A loose tray carries the baking stone of a pizza oven and slides out toward the door. Design the support that holds it on each side wall of the chamber. The walls are upright, 360 mm apart and 363 mm long, of 0.5 mm stainless steel. The tray is 333.6 mm wide, and its underside has to lie 125.9 mm above the worktop; the heater's clips below reach up to 124.4 mm, though no further out than 110 mm from the centre. Tray, stone and a 3 kg dish weigh 5.8 kg, so each side carries about 28 N, at up to 450 °C. The tray must not wander sideways. One oven takes two, which makes 40,000 a year.

There are 13 mm between tray and wall on each side, so the support has to reach inward, carry and guide. A stepped strip does all three. It is blanked from 1 mm stainless steel and folded three times.

A flange 12 mm high is spot-welded to the wall. From it a ledge runs inward, then a 9 mm step goes down to a shelf 9 mm wide. The tray overlaps the shelf by nearly 8 mm and has 1.2 mm of play against the step, enough for it to slide when hot but too little for it to drop off.

The load acts about 17 mm from the wall. Over the 340 mm length that gives 28 × 17 / 57 mm³ = 8 MPa, so the sheet could carry much more. The strip is the same from end to end. Turned round, it fits the other wall, and one die makes both.

CAD program (OpenSCAD, mm):

```openscad
// Tray runner. Spot-welded to the chamber's right side; the tray lies on its shelf, against its step. Turned round, it is the left one.

$fn = 96;

BASE_T = 3;
BAND_Z = 70;
CHASSIS_T = 0.8;
CHASSIS_Z = BAND_Z + BASE_T;
DECK_Z = CHASSIS_Z + CHASSIS_T;
AIR_GAP = 10;
JACKET_T = 0.4;
JACKET_FLOOR_Z = DECK_Z + AIR_GAP + JACKET_T;
WOOL = 20;
LINER_T = 0.5;
LINER_HALF = 180;
FLANGE = 12;
FLOOR_Z = JACKET_FLOOR_Z + WOOL + LINER_T;
TRAY_T = 0.8;
TRAY_Z = FLOOR_Z + 22;
RUNNER_T = 1;
RUNNER_L = 340;
RUNNER_STEP = 9;
RUNNER_SHELF = 9;
RUNNER_X = 168;

CORNER_R = 3;
eps = 0.01;

function unit(v) = v / norm(v);
function left(v) = [-v.y, v.x];

// The section of bent sheet: t thick to the left of the line through points, with square bends of inside radius r.
module strip(points, t, r) {
    last = len(points) - 1;
    dirs = [for (i = [0 : last - 1]) unit(points[i + 1] - points[i])];

    // One face of the sheet through all bends; far is 0 on the line, 1 on the other face.
    function face(far) = [
        points[0] + far * t * left(dirs[0]),
        for (i = [1 : last - 1])
            let (
                u = dirs[i - 1],
                v = dirs[i],
                outer = left(u) * v > 0 ? 1 : 0,
                near_r = r + t * outer,
                face_r = far == 0 ? near_r : r + t * (1 - outer),
                centre = points[i] + near_r * (v - u)
            )
            for (k = [0 : $fn / 4])
                let (a = 360 * k / $fn)
                centre + face_r * (u * sin(a) - v * cos(a)),
        points[last] + far * t * left(dirs[last - 1])
    ];

    near = face(0);
    far = face(1);
    polygon([each near, for (i = [len(far) - 1 : -1 : 0]) far[i]]);
}

// What a fillet of radius r takes off a corner at the origin.
module corner(r) {
    difference() {
        translate([-eps, -eps]) square(r + eps);
        translate([r, r]) circle(r);
    }
}

t = RUNNER_T;
shelf = TRAY_Z - TRAY_T;
ledge = shelf + RUNNER_STEP;
line = [
    [LINER_HALF - t, ledge + FLANGE],
    [LINER_HALF - t, ledge],
    [RUNNER_X, ledge],
    [RUNNER_X, shelf],
    [RUNNER_X - RUNNER_SHELF, shelf]
];

difference() {
    rotate([90, 0, 0])
        linear_extrude(RUNNER_L, center = true)
            strip(line, t, max(1, t));

    for (side = [0, 1]) mirror([0, side, 0]) {
        // shelf corners
        translate([RUNNER_X - RUNNER_SHELF, -RUNNER_L / 2, shelf - t - eps])
            linear_extrude(t + 2 * eps)
                corner(CORNER_R);

        // flange corners
        translate([LINER_HALF - t - eps, -RUNNER_L / 2, ledge + FLANGE])
            rotate([90, 0, 90])
                linear_extrude(t + 2 * eps)
                    mirror([0, 1]) corner(CORNER_R);
    }
}
```
